Behind the cabinet of a steriliser, strong springs and a moving bar work round the lid's hinge. Design a guard that keeps fingers away from them at the rear, above and below.

Sizes are from the hinge axis. The cabinet's rear panel is 50 mm in front and has three fixing points 65 mm below, in the middle and 170 mm to each side. The hinge cheeks' inner faces stand 210 mm to left and right. A removable hatch begins 83 mm below and must stay free.

The moving bar, 18 mm thick, swings at 51.6 mm radius, from 45° above the rearward horizontal to 35° below it. A fixed 18 mm bar lies 36.5 mm in front and 36.5 mm below.  With the lid fully open, its lower rear edge comes down to 68 mm above, 43 mm behind.

It is wiped with 70% ethanol. We need 600 a year.

The guard only has to keep hands out, so thin sheet will do. It is 1.2 mm steel DC01, laser-cut, bent, spot-welded and powder-coated for the wiping. All three bends are parallel. The ends stay open: at 414 mm wide, the guard leaves 3 mm to the hinge cheek on each side.

A flange lies on the rear panel, with three 4.5 mm holes, and ends 8 mm above the hatch. From it a shelf runs rearward under the hinge, 8 mm below the fixed bar.

The rear wall follows from the swinging bar, which reaches 51.6 + 9 = 60.6 mm behind the axis. The wall's inner face is at 65.4 mm, almost 5 mm clear.

The top lies about 50 mm above the axis. That is 4 mm over the bar at its highest and 18 mm under the edge of the open lid. It runs forward to 10 mm in front of the axis.

That alone is too short. The cabinet is 50 mm in front, so a slot 40 mm wide would stay open along the whole guard, and a hand would reach the springs through it from above. The cover therefore runs on to 45 mm in front of the axis, which leaves about 5 mm, too little for a finger. A flat strip of the same sheet, 414 x 50 mm, spot-welded on the top with 15 mm of overlap before coating, does this; a top bent that long in one piece would strike the punch at the last bend. The strip's front corner lies 69 mm from the axis, and the lid's edge swings past at 80 mm.

The part in OpenSCAD (millimetres):

```openscad
// Hinge guard. Over the springs.
// y runs rearward from the rear panel's face and z upward from the floor; the hinge axis lies at y = 50, z = 820.

$fn = 96;

SKIN = 1.2;
ARM_X = 222;
ARM_T = 8;
BUSH_FLANGE = [34, 4];
CHEEK_X = ARM_X - BUSH_FLANGE[1] - ARM_T;
GUARD_SCREWS = [for (x = [-170, 0, 170]) [x, 755]];
FRONT_STRIP = 50;  // flat strip that carries the top forward
LAP = 15;  // its overlap on the top
eps = 0.1;

function unit(v) = v / norm(v);
function left(v) = [-v[1], v[0]];

// One side of the strip, s to the left of its middle line, with square bends of radius r.
function side(points, r, s) =
    let (
        n = len(points) - 1,
        d = [for (i = [0 : n - 1]) unit(points[i + 1] - points[i])],
        steps = $fn / 4
    )
    concat(
        [points[0] + s * left(d[0])],
        [for (i = [1 : n - 1])
            let (
                centre = points[i] + r * (d[i] - d[i - 1]),
                bend = r - s * (left(d[i - 1]) * d[i])
            )
            for (j = [0 : steps])
                let (a = 90 * j / steps)
                centre + bend * (sin(a) * d[i - 1] - cos(a) * d[i])],
        [points[n] + s * left(d[n - 1])]
    );

// The section of bent sheet, from the corners of its middle line.
module strip(points, t) {
    r = t + t / 2;
    right_side = side(points, r, -t / 2);
    polygon(concat(
        side(points, r, t / 2),
        [for (i = [len(right_side) - 1 : -1 : 0]) right_side[i]]
    ));
}

m = SKIN / 2;

module guard() {
    difference() {
        rotate([90, 0, 90])
            linear_extrude(height = 2 * (CHEEK_X - 3), center = true) {
                strip([[m, 745], [m, 766], [116, 766], [116, 870], [40, 870]], SKIN);

                // The front strip, spot-welded on the top; it sinks in by 0.01, so that both make one solid.
                translate([40 + LAP - FRONT_STRIP, 870 + m - 0.01])
                    square([FRONT_STRIP, SKIN]);
            }

        for (p = GUARD_SCREWS)
            translate([p[0], -eps, p[1]])
                rotate([-90, 0, 0])
                    cylinder(r = 2.25, h = SKIN + 2 * eps);
    }
}

guard();
```
